- Sets how deep a heat-seal shoe may press into carrier tape. The operator adjusts it by hand for tapes 0.2 to 0.6 mm thick.
- Datum: the seal head's middle (x) and a level ledge on its base (height 0).
- The ledge is 4 mm deep, in front of an upright wall that is flat from x = 6.5 to 23 and is 14 mm high. An M4 thumb screw enters that wall at x = 11, height 6.5 mm. Its collar is 8 mm across.
- A dog on the shoe's carrier comes down at x = -24 to -4. Its underside slants 5°, rising toward the screw, and on 0.3 mm tape its centre must stop at height 4 mm.
- The carrier itself comes down to height 16 mm.
- The dog lands with 75 N at most, 3,000 times an hour.
- The setting must not creep. 300 a year, two to a machine.

A 5° slope turns a coarse hand movement into a fine one: 1 mm of slide changes the height by 0.087 mm. The tapes differ by 0.4 mm, which takes 4.6 mm of slide. The slot allows 3 mm each way, 0.52 mm in height.

That is enough only if the middle setting suits the middle of the range. With the slope 4 mm above the ledge at x = -14, it suits 0.3 mm tape. From there, 0.6 mm tape needs 0.3 mm more height, which takes 3.4 mm of slide; the slot stops at 0.26 mm, and the shoe presses 0.04 mm too deep. So I set the slope at 4.1 mm there, and the middle setting suits 0.4 mm tape. The tapes need 0.2 mm each way, which takes 2.3 mm of the slot's 3 mm. For 0.3 mm tape the wedge is slid 1.1 mm toward +x, and the dog's centre stops at 4 mm.

The part is a flat profile, so I laser-cut it from 4 mm 304 sheet, as thick as the ledge is deep, and tumble it. It needs no coating.

The underside lies on the ledge along its whole 51 mm, so the landing force goes straight down into the base. The slope runs from x = -30 to 1 and stays under the dog's 20 mm face at both ends of the travel.

Beside the slope stands a head, 20 mm long and 13 mm high, with the 4.5 mm slot for the thumb screw. It stays 3 mm below the lowered carrier. The dog pushes the wedge sideways with only 75 x 0.087 = 6.5 N, which friction and the clamped screw hold easily.

CAD program (build123d, mm):

```python
"""Stop wedge. It lies on the base's ledge, which is at z = 30 here, and a thumb screw clamps it to the wall behind."""

import math
from build123d import *

CUT = Mode.SUBTRACT
CLEARANCE = {3: 3.4, 4: 4.5, 5: 5.5, 6: 6.6, 8: 9, 12: 13}
LEVER_T = 4
SEAL_LEDGE_Z = 30
WEDGE_X, WEDGE_HEAD, WEDGE_ANGLE, WEDGE_SCREW, WEDGE_TRAVEL = (-30, 21), (1, 43), 5, (11, 36.5), 3  # slid along the ledge, the wedge sets the stroke for tapes 0.2 to 0.6 thick
DOG_X = (-24, -4)
DOG_LANDS = 34.1  # in the wedge's middle setting, which suits 0.4 mm tape


def bar(a, b, width, mode=Mode.ADD):
    """A round-ended bar in a sketch, from centre a to centre b."""
    with Locations(((a[0] + b[0]) / 2, (a[1] + b[1]) / 2)):
        SlotCenterToCenter(math.dist(a, b), width, rotation=math.degrees(math.atan2(b[1] - a[1], b[0] - a[0])), mode=mode)


def on_wedge(x, lift=0):
    """The point at x that lies lift above the wedge's slope."""
    return (x, DOG_LANDS + lift + (x - sum(DOG_X) / 2) * math.tan(math.radians(WEDGE_ANGLE)))


(tip, end), (neck, top), (x, z) = WEDGE_X, WEDGE_HEAD, WEDGE_SCREW
with BuildPart() as wedge:
    with BuildSketch(Plane.XZ) as outline:
        Polygon((tip, SEAL_LEDGE_Z), (end, SEAL_LEDGE_Z), (end, top), (neck, top), on_wedge(neck), on_wedge(tip), align=None)
        fillet(outline.vertices().sort_by(Axis.Y)[-3:], 1.5)
        bar((x - WEDGE_TRAVEL, z), (x + WEDGE_TRAVEL, z), CLEARANCE[4], CUT)
    extrude(amount=-LEVER_T)

result = wedge.part
```
